Design the plate that closes the top of each body post and passes the load cell's pull into it. One shape should serve all four corners, mirrored by turning it over.

Origin: x = 0 at the chamber's side, outward positive; y = 0 on the hanger's centreline, rearward positive.
- Post, 70 × 70 mm tube: x 50 to 120, y −178.5 to −108.5. The front corners also have a 50 mm tube at x 0 to 50, running rearward.
- Load cell's block, 40 × 80 mm, on top: centred at x 90, y −114. The cell pulls up with 10 kN, acting at y = 0.
- M16 safety bolt, head below (24 mm across flats): x 132, y 0. It must hang free, and catches 10 kN if the cell breaks.

Stay inside x 165 and y 50, and inside a line from (120, −180) to (165, −125). 240 a year.

The rear corners decide the thickness, because there the plate stands on the post alone. The pull acts 176 mm from the post's far wall, so it lifts at the near wall and presses on the far one with 16.7 kN. That wall lies 22.5 mm beyond the block, which makes 376 N m in the plate. Over 70 mm of width, 12 mm gives 224 MPa; 8 mm would give about 500 and yield. I use S355, laser-cut and welded on.

The outline covers post and side tube, runs 35 mm past the hanger's line to surround the safety bolt, and has its outer front corner cut off to stay inside the body's line. The bolt's hole is 20 mm: 2 mm of slack all round, but too small for the head. A catch bends the plate to about 286 MPa before any shock, so after one I expect to replace it. With no countersinks or bends, it turns over for the other side.

The model, in build123d:

```python
"""Post cap."""

from build123d import *

SKIN = 1.5
CHAMBER, PLATE = 625, 5  # half the chamber's width, cheek thickness
SIDE = CHAMBER + PLATE
TUBE = 50
POST = 70
SPAN = 2100  # between the trolleys
HANGER_Y = (180, 180 + SPAN)
CAP_T = 12
CAP_TAIL = 35
DROP_X = 762


def outline(points, radius=0):
    """A polygon, anticlockwise, with its corners rounded."""
    turn = sum(a[0] * b[1] - a[1] * b[0] for a, b in zip(points, [*points[1:], points[0]]))
    with BuildSketch() as shape:
        Polygon(*(points if turn > 0 else points[::-1]), align=None)
        if radius:
            fillet(shape.vertices(), radius)
    return shape.sketch


front, wide = SKIN - HANGER_Y[0], DROP_X + 26 - SIDE
with BuildPart() as cap:
    extrude(outline([(0, front), (TUBE + POST - 5, front), (wide, front + 50), (wide, CAP_TAIL), (0, CAP_TAIL)], 5), CAP_T / 2, both=True)
    with Locations((DROP_X - SIDE, 0)):
        Hole(10)

result = cap.part
```
